We need the lower nose cover of a floor-scrubbing robot, 200 a year. Datum: floor under the rear axle; x rearward, y right, z up, in mm.

- It rests on four Ø56 spacers with M8 bolts, tops at z 297.5: x −670, y ±244 and x −548, y ±246. On the front two bolts, equal spacers stand on the cover from z 301 and carry the tower's floor.
- A Ø68 lidar at x −708, y 0 scans above z 303. Tower, cables and ducts rise within y ±200 from x −617 back. The cover must come off forwards past them.
- Six sensors, each two Ø22 barrels 31 apart: ahead at y ±95, z 244; 34° outward at y ±254, z 241; sideways at x −576, z 235. They may look up by 3°.
- Two lamps, Ø10.3 shank: on the corners at y ±237, z 170.
- Bumper top: z 74. Tank corner: from x −504, z 275. Side covers: from x −468, lower edge z 208. The brush deck's skirt begins at x −503.

Expect splashes and light knocks.

The cover is large, and 200 a year don't pay for an injection mould. I vacuum-form it from 10 mm ABS sheet, rout and drill it, and paint it.

The sheet thins as it is drawn, the roof least. Over the form, with the rear wall that is trimmed off, some 0.20 m² of sheet stretches to 0.57 m². A 3.5 mm sheet would keep 3.5 × 0.20 / 0.57 = 1.2 mm on average, roof included, and the walls less, too thin for knocks. A 10 mm sheet keeps 3.5 mm on average, which the model shows throughout.

The hot sheet is blown up into a bubble before the form rises into it, so that the roof thins too. The order asks for 3.5 to 5 mm in the roof and at least 2 mm in the walls after forming. Even a 5 mm roof, 0.18 m² of it, leaves the 0.39 m² of wall (10 × 0.20 − 5 × 0.18) / 0.39 = 2.8 mm on average. Round each of the four bolts the roof is routed from below to 3.5 mm, 60 mm across, as a seat for the spacer.

- **Height:** the roof's 3.5 mm seats lie on the spacers at 297.5, so its top is at 301, below the lidar's window.
- **Walls:** they lean out by 0.045 (2.6°) toward the bottom. That releases them from the form and keeps the sensors within their 3°.
- **Roof:** a 74 mm slot clears the lidar by 3 mm a side. Behind x −622 it widens to 410 mm, and it is open at the rear. The cover therefore slides off forwards, and a 16 mm strip ahead of the lidar joins its halves. With the bolts and the upper spacers out, it must first be lifted by 4 mm, or its dents catch on the front spacers: under a 5 mm roof they reach 3.5 mm below the spacers' tops. The step leaves 5 mm for this under the tank's corner.
- **Flanks:** an arch opens over the brush deck and meets the side covers' edge. A step leaves room for the tank's corner. The wall ends at z 75, just above the bumper.
- **Holes:** 22.5 mm for barrels, 10.5 mm for lamps, 9 mm for bolts.

Two shallow dents, 2 mm deep, lie between the bolts.

The model, in FreeCAD:

```python
"""Base cover."""

import math
import FreeCAD as App
import Part
from FreeCAD import Vector

SIDES = (-1, 1)
FLOOR_PLATE_Z = 270
COVER_WALL = 3.5  # the average after forming from 10 mm sheet; the roof is routed to this at the bolts
SHELL_REAR = -508.5
BASE_TOP, BASE_BOTTOM, BASE_DRAFT = 301, 75, 0.045
BASE_PLAN = [(-761, 183), (-692, 286), (-440, 295)]
BASE_ARCH = [(-575, 60), (-532, 203), (-430, 208)]
BASE_REAR, BASE_NOTCH = -470, (-622, 205)
SCOOP_AT, SCOOP_SIZE, SCOOP_DEPTH = (-606, 256), (34, 20), 2
SONAR_Z = 238
SONAR_PITCH = 31
UP = Vector(0, 0, 1)


def between(a, b, value, known=0):
    """The other coordinate on the line from a to b."""
    return a[1 - known] + (b[1 - known] - a[1 - known]) * (value - a[known]) / (b[known] - a[known])


def at_z(plan, z):
    return [Vector(x, y, z) for x, y in plan]


def both_sides(half):
    return [*half, *((x, -y) for x, y in reversed(half))]


def unit(v):
    return Vector(v).normalize()


def grown(plan, by):
    """A counter-clockwise polygon with every side moved outward."""
    out = []
    for a, b, c in zip([plan[-1], *plan], plan, [*plan[1:], plan[0]]):
        m, n = (unit(Vector(q[1] - p[1], p[0] - q[0], 0)) for p, q in ((a, b), (b, c)))
        v = Vector(b[0], b[1], 0) + (m + n) * (by / (1 + m.dot(n)))
        out.append((v.x, v.y))
    return out


def corner_row(ring, radius):
    """Three control points for each rounded corner of a ring, and the corners' weights."""
    n = len(ring)
    ways = [ring[(i + 1) % n] - ring[i] for i in range(n)]
    turns = [ways[i - 1].getAngle(ways[i]) for i in range(n)]
    cuts = [max(radius * math.tan(t / 2), 1) for t in turns]
    room = [min(1, 0.96 * ways[i].Length / (cuts[i] + cuts[(i + 1) % n])) for i in range(n)]
    cuts = [c * min(room[i - 1], room[i]) for i, c in enumerate(cuts)]
    row = []
    for i in range(n):
        row += [ring[i] - unit(ways[i - 1]) * cuts[i], ring[i], ring[i] + unit(ways[i]) * cuts[i]]
    return row, [w for t in turns for w in (1, math.cos(t / 2), 1)]


def edge_rows(before, row, weights, radius):
    """The three control rows that round the edge along the top ring."""
    rows = ([], [], [])
    for i in range(0, len(row), 3):
        sides = []
        for c, way in ((i, row[i + 1] - row[i]), (i + 2, row[i + 2] - row[i + 1])):
            way = unit(way)
            legs = [before[c] - row[c], UP.cross(way)]
            square = [leg - way * leg.dot(way) for leg in legs]
            turn = math.pi - square[0].getAngle(square[1])
            cut = max(radius * math.tan(turn / 2), 1)
            sides.append((legs, [cut / s.Length for s in square], math.cos(turn / 2)))
        (legs_a, part_a, cos_a), (legs_b, part_b, cos_b) = sides
        down = (before[i + 1] - row[i + 1]) * ((part_a[0] + part_b[0]) / 2)
        g = legs_a[1].dot(legs_b[1])
        if g > 0.85:
            part_a[1] = part_b[1] = max(part_a[1], part_b[1])
        inward = (legs_a[1] * (part_a[1] - g * part_b[1]) + legs_b[1] * (part_b[1] - g * part_a[1])) * (1 / (1 - g * g))
        for k, middle in enumerate((down, inward)):
            points = (row[i] + legs_a[k] * part_a[k], row[i + 1] + middle, row[i + 2] + legs_b[k] * part_b[k])
            rows[2 * k].extend(zip(points, weights[i:i + 3]))
        rows[1].extend(zip(row[i:i + 3], (cos_a, weights[i + 1] * (cos_a + cos_b) / 2, cos_b)))
    return list(rows)


def sunk(net, wall):
    """The control net moved inward by one wall."""
    ends = {0: Vector(0, 0, -1), len(net) - 1: UP}

    def moved(r, c):
        row, p, end = net[r], net[r][c][0], ends.get(r)
        ruling = unit(net[r - 1 if r else 1][c][0] - p)
        if end is not None and abs(ruling.dot(end)) < 0.1:
            return p - end * wall
        normals = []
        for u in (-1, 1):
            for v in (-1, 1):
                if 0 <= r + v < len(net):
                    along = (row[(c + u) % len(row)][0] - p) * u
                    across = (net[r + v][c][0] - p) * v
                    normals.append(unit(along.cross(across)))
        mean = sum(normals, Vector()) * (1 / len(normals))
        move = mean * (-wall / mean.dot(mean))
        miss = sum((n * (-wall - n.dot(move)) for n in normals), Vector())
        a, b, d = (sum((n * n.dot(e) for n in normals), e * 0.03) for e in (Vector(1, 0, 0), Vector(0, 1, 0), Vector(0, 0, 1)))
        move = move + Vector(miss.dot(b.cross(d)), miss.dot(d.cross(a)), miss.dot(a.cross(b))) * (1 / a.dot(b.cross(d)))
        if end is not None:
            move = move - ruling * ((wall + move.dot(end)) / ruling.dot(end))
        return p + move

    return [[(moved(r, c), weight) for c, (_, weight) in enumerate(row)] for r, row in enumerate(net)]


def end_face(row, strips):
    edges = []
    for s in strips:
        if len(s) == 3:
            curve = Part.BezierCurve()
            curve.setPoles([row[c][0] for c in s])
            curve.setWeight(2, row[s[1]][1])
            edges.append(curve.toShape())
        else:
            edges.append(Part.makeLine(row[s[0]][0], row[s[1]][0]))
    return Part.Face(Part.Wire(edges))


def patch(net, band, strip):
    surface = Part.BezierSurface()
    surface.increase(len(band) - 1, len(strip) - 1)
    for u, r in enumerate(band, 1):
        for v, c in enumerate(strip, 1):
            point, weight = net[r][c]
            surface.setPole(u, v, point, weight)
    return surface.toShape()


def hull(bottom, top, corner, edge, wall=0.0):
    """A solid between two polygons, with a radius at each corner and along the top ring. With wall: the room inside it."""
    low, low_weights = corner_row(bottom, corner)
    high, high_weights = corner_row(top, corner)
    net = [list(zip(low, low_weights))] + edge_rows(low, high, high_weights, edge)
    if wall:
        net = sunk(net, wall)
    count = len(low)
    strips = [s for i in range(0, count, 3) for s in ((i, i + 1, i + 2), (i + 2, (i + 3) % count))]
    faces = [end_face(row, strips) for row in (net[0], net[-1])]
    faces += [patch(net, band, s) for band in ((0, 1), (1, 2, 3)) for s in strips]
    return Part.Solid(Part.Shell(faces))


def outline(points, radii):
    """A polygon with rounded corners, as a wire."""
    stops, edges = [], []
    for a, b, c, r in zip([points[-1], *points], points, [*points[1:], points[0]], radii):
        u, v = unit(a - b), unit(c - b)
        half = u.getAngle(v) / 2
        stops.append((b + u * (r / math.tan(half)), b + unit(u + v) * (r / math.sin(half) - r), b + v * (r / math.tan(half))))
    for here, there, r in zip(stops, [*stops[1:], stops[0]], radii):
        if r:
            edges.append(Part.Arc(*here).toShape())
        edges.append(Part.makeLine(here[2], there[0]))
    return Part.Wire(edges)


def prism(points, radii, way):
    """A rounded polygon pushed along a vector."""
    return Part.Face(outline(points, radii)).extrude(way)


def bore(part, seats, d, depth, above=1):
    """Holes into the part, one at each seat: a point and the way out of the face."""
    return part.cut([Part.makeCylinder(d / 2, depth + above, point - normal * depth, normal) for point, normal in seats])


def rounded_wire(x, y, z, size, radius):
    corners = [Vector(x + u * size[0] / 2, y + v * size[1] / 2, z) for u, v in ((-1, -1), (1, -1), (1, 1), (-1, 1))]
    return outline(corners, [radius] * 4)


def dent(x, y, z, size, radius, depth):
    """A shallow hollow with 45 degree sides; size is that of its floor."""
    wires = [rounded_wire(x, y, z + up - depth, (size[0] + 2 * up, size[1] + 2 * up), radius + up) for up in (0, depth + 1)]
    return Part.makeLoft(wires, True, True)


def base_form(wall):
    plan = both_sides(BASE_PLAN)[::-1]
    form = hull(at_z(grown(plan, BASE_DRAFT * (BASE_TOP - 40)), 40), at_z(plan, BASE_TOP), 14, 7, wall)
    size = [s + wall for s in SCOOP_SIZE]
    for x, y in both_sides([SCOOP_AT]):
        form = form.cut(dent(x, y, BASE_TOP - wall, size, 8 + wall / 2, SCOOP_DEPTH))
    return form


POSTS, REAR_POSTS = [(-670, s * 244) for s in SIDES], [(-548, s * 246) for s in SIDES]
LIDAR_X = -708
LIDAR_D = 68


def base_seat(k, x, y, z, side):
    """On a drafted wall of the cover's plan, at the given x or y: the point, the way out and the way along."""
    plan = [(BASE_PLAN[0][0], 0), *BASE_PLAN]
    a, b = plan[k], plan[k + 1]
    x, y = (between(a, b, y, 1), y) if x is None else (x, between(a, b, x))
    n = unit(Vector(a[1] - b[1], b[0] - a[0], 0))
    out = BASE_DRAFT * (BASE_TOP - z)
    point = Vector(x + n.x * out, side * (y + n.y * out), z)
    return point, unit(Vector(n.x, side * n.y, BASE_DRAFT)), Vector(n.y, -side * n.x, 0)


BASE_SONARS = [s for side in SIDES for s in (base_seat(0, None, 95, SONAR_Z + 6, side), base_seat(1, None, 253, SONAR_Z + 3, side), base_seat(2, -576, None, SONAR_Z - 3, side))]
BASE_MARKERS = [base_seat(1, None, 234, 170, side) for side in SIDES]


def base_top_cut():
    """The notch for the tower runs on round the lidar, so that the cover slides off forward past both."""
    r = LIDAR_D / 2 + 3
    notch = both_sides([(LIDAR_X - r, r), (BASE_NOTCH[0], r), BASE_NOTCH, (SHELL_REAR, BASE_NOTCH[1]), (SHELL_REAR, 296), (BASE_REAR + 24, 296)])
    radii = [r - 3, 10, 10, 0, 0, 0]
    return prism(at_z(notch, BASE_TOP - 12), radii + radii[::-1], Vector(0, 0, 14))


def base_flank_cuts(side):
    """The arch over the brush deck, and the step that the recovery tank's corner stands in."""
    arch = [*BASE_ARCH, (BASE_ARCH[2][0], BASE_ARCH[0][1])]
    step = [(SHELL_REAR, FLOOR_PLATE_Z), (BASE_REAR + 24, FLOOR_PLATE_Z), (BASE_REAR + 24, BASE_TOP + 24), (SHELL_REAR, BASE_TOP + 24)]
    return [prism([Vector(x, side * 275, z) for x, z in profile], radii, Vector(0, side * 45, 0)) for profile, radii in ((arch, [0, 42, 0, 0]), (step, [8, 0, 0, 0]))]


cover = base_form(0).cut(base_form(COVER_WALL))
cover = cover.common(Part.makeBox(BASE_REAR + 800, 640, 320 - BASE_BOTTOM, Vector(-800, -320, BASE_BOTTOM)))
for tool in [base_top_cut()] + base_flank_cuts(-1) + base_flank_cuts(1):
    cover = cover.cut(tool)
cover = cover.removeSplitter()
cover = bore(cover, [(point + along * (u * SONAR_PITCH / 2), normal) for point, normal, along in BASE_SONARS for u in SIDES], 22.5, 6)
cover = bore(cover, [(point, normal) for point, normal, _ in BASE_MARKERS], 10.5, 6)
cover = bore(cover, [(Vector(x, y, BASE_TOP), UP) for x, y in POSTS + REAR_POSTS], 9, 6)

result = cover
Part.show(result)
```
